We need a post that holds the upper punch cam of a tablet press still while the turret turns beneath it. It stands on the turret axis, between the cam's top face and the machine's head, 270 mm above. A fitted shim of about 2 mm closes the gap.

If a punch seizes, the turret's drive can turn the cam with its peak of 1.5 × 540 = 810 N m.

An encoder sits on the axis inside the post. It is 74 mm wide over its ears and reaches 58 mm above the cam. Its clamp screw, at 53 mm, faces the rear. Its plug stands on top, with the cable coming down from the head. A 4 mm oil line also comes down and must leave toward the rear at about 88 mm.

Outside, a grease nipple on the cam comes in to radius 93, and the roll cylinders' flanges to radius 99 under the head. Quantity: 40 a year.

A tube with a flange at each end does this: it resists twisting, and the encoder fits inside. I have it sand-cast in GJL-300 round a core, lying down, and the flanges turned and drilled.

It is 268 mm long, which leaves 2 mm for the shim. The 84 mm bore clears the encoder's ears by 5 mm a side, and the wall is 12 mm. The flanges are 180 mm across, inside the nipple and the cylinders, and 18 mm thick. Each takes four M12 screws on a 150 mm circle. The upper flange is tapped, for screws that come down through the head.

A rear window, 62 mm wide and from 45 to 145 mm high, gives access to clamp screw and plug and lets the oil line out. It also opens the tube, so this is the weakest section. With 234 mm of wall left, 810 N m gives 3 × 810,000/(234 × 12²) = 72 MPa in shear. The window's corners have 16 mm radii.

The part in CadQuery (millimetres):

```python
"""Cam post. Holds the upper cam from the head, and houses the encoder."""

import cadquery as cq

HEAD_Z = 1622
UPPER_CAM_TOP = 1352
CAM_POST_SCREWS = (150 / 2, 30, 360, 4)  # radius, start angle, span, count
CAM_POST_FLANGE = 18
CAM_POST_BORE = 84
POST_SHIM = 2
CAM_POST_H, POST_WINDOW = HEAD_Z - POST_SHIM - UPPER_CAM_TOP, (62, 100, 95)  # window: width, length, height of its middle
CLEAR = {3: 3.4, 4: 4.5, 5: 5.5, 6: 6.6, 8: 9, 10: 11, 12: 13.5, 16: 17.5}

CAM_POST_D, CAM_POST_SPOOL = 180, (54, 63, CAM_POST_FLANGE, CAM_POST_H - CAM_POST_FLANGE)

# A cast barrel between two flanges; the flanges' inner faces are turned down to the radius seat.
barrel, seat, low, high = CAM_POST_SPOOL
step, r = 2.5, 5
post = (
    cq.Workplane("XZ")
    .moveTo(CAM_POST_BORE / 2, 0)
    .lineTo(CAM_POST_D / 2, 0)
    .lineTo(CAM_POST_D / 2, low)
    .lineTo(seat, low)
    .lineTo(seat, low + step)
    .lineTo(barrel + r, low + step)
    .tangentArcPoint((barrel, low + step + r), relative=False)
    .lineTo(barrel, high - step - r)
    .tangentArcPoint((barrel + r, high - step), relative=False)
    .lineTo(seat, high - step)
    .lineTo(seat, high)
    .lineTo(CAM_POST_D / 2, high)
    .lineTo(CAM_POST_D / 2, CAM_POST_H)
    .lineTo(CAM_POST_BORE / 2, CAM_POST_H)
    .close()
    .revolve(360, (0, 0), (0, 1))
)

width, length, level = POST_WINDOW
window = (
    cq.Workplane("XZ")
    .center(0, level)
    .rect(width, length)
    .extrude(-60)
    .edges("|Y")
    .fillet(16)
)

lower_holes = (
    cq.Workplane("XY")
    .polarArray(*CAM_POST_SCREWS)
    .circle(CLEAR[12] / 2)
    .extrude(CAM_POST_FLANGE)
)
upper_holes = (
    cq.Workplane("XY")
    .workplane(offset=CAM_POST_H - CAM_POST_FLANGE)
    .polarArray(*CAM_POST_SCREWS)
    .circle(12 / 2)
    .extrude(CAM_POST_FLANGE)
)

result = post.cut(window).cut(lower_holes).cut(upper_holes)
```
